Design the key that lines up a tailstock with the T-slot of a milling table. Two sit in line under the tailstock's base, 104 mm apart.

- Base: a groove 14 mm wide and 5 mm deep, with an M5 thread in its ceiling, 10.5 mm deep, at the key's middle.
- Table: a DIN 650 slot of 14 mm. The tailstock's centre must stand within 0.05 mm of the slot's middle, so the key may take only a small part of that as play.
- An M12 T-bolt stands in the same slot, its axis 25.5 mm from the key's middle.
- Sideways load: up to 900 N on one key, if the T-bolts' friction is ignored.
- The tailstock is lifted on and off several times a week, among chips and cutting fluid.
- 600 a year.

Sideways fit matters most here, then wear from being set into table slots every week. The key is milled from C45 bar, hardened to 42 HRC and ground on both sides to 13.995 mm, which leaves 0.005 mm in a slot of exactly 14 mm. It is blackened.

It is 9 mm high: 5 mm fills the base's groove and 4 mm stands in the table. At 22 mm long it ends well short of the T-bolt. Less corners and chamfer, the side in the table bears over 19 × 3.5 mm, so 900 N gives 900 / 66.5 = 14 N/mm².

An M5 × 12 socket screw holds it from below. The 9.5 mm recess leaves a 3.5 mm web under the screw's head, so 8.5 mm of thread enters the base and the head stays 0.5 mm inside the key. The upright corners are rounded to 1.5 mm and the other outer edges chamfered by 0.5 mm, which helps the key find the slot.

CAD program (build123d, mm):

```python
"""Key, drawn upside down: z = 0 lies against the ceiling of the base's groove, and the recess for the screw's head opens upward."""

from build123d import *

GROUND_PLAY = 0.01
EDGE = 0.5
T_SLOT = 14
KEY_L = 22
KEY_W = T_SLOT - GROUND_PLAY / 2
KEY_H = 9
KEY_R = 1.5
KEY_HOLE = 5.5
KEY_RECESS = 9.5
KEY_WEB = 3.5

# Tenon, 14 h6, for a DIN 650 T-slot
with BuildPart() as key:
    Box(KEY_L, KEY_W, KEY_H, align=(Align.CENTER, Align.CENTER, Align.MIN))
    fillet(key.edges().filter_by(Axis.Z), KEY_R)
    chamfer(key.edges().filter_by(Plane.XY), EDGE)
    with Locations((0, 0, KEY_H)):
        CounterBoreHole(KEY_HOLE / 2, KEY_RECESS / 2, KEY_H - KEY_WEB)

result = key.part
```
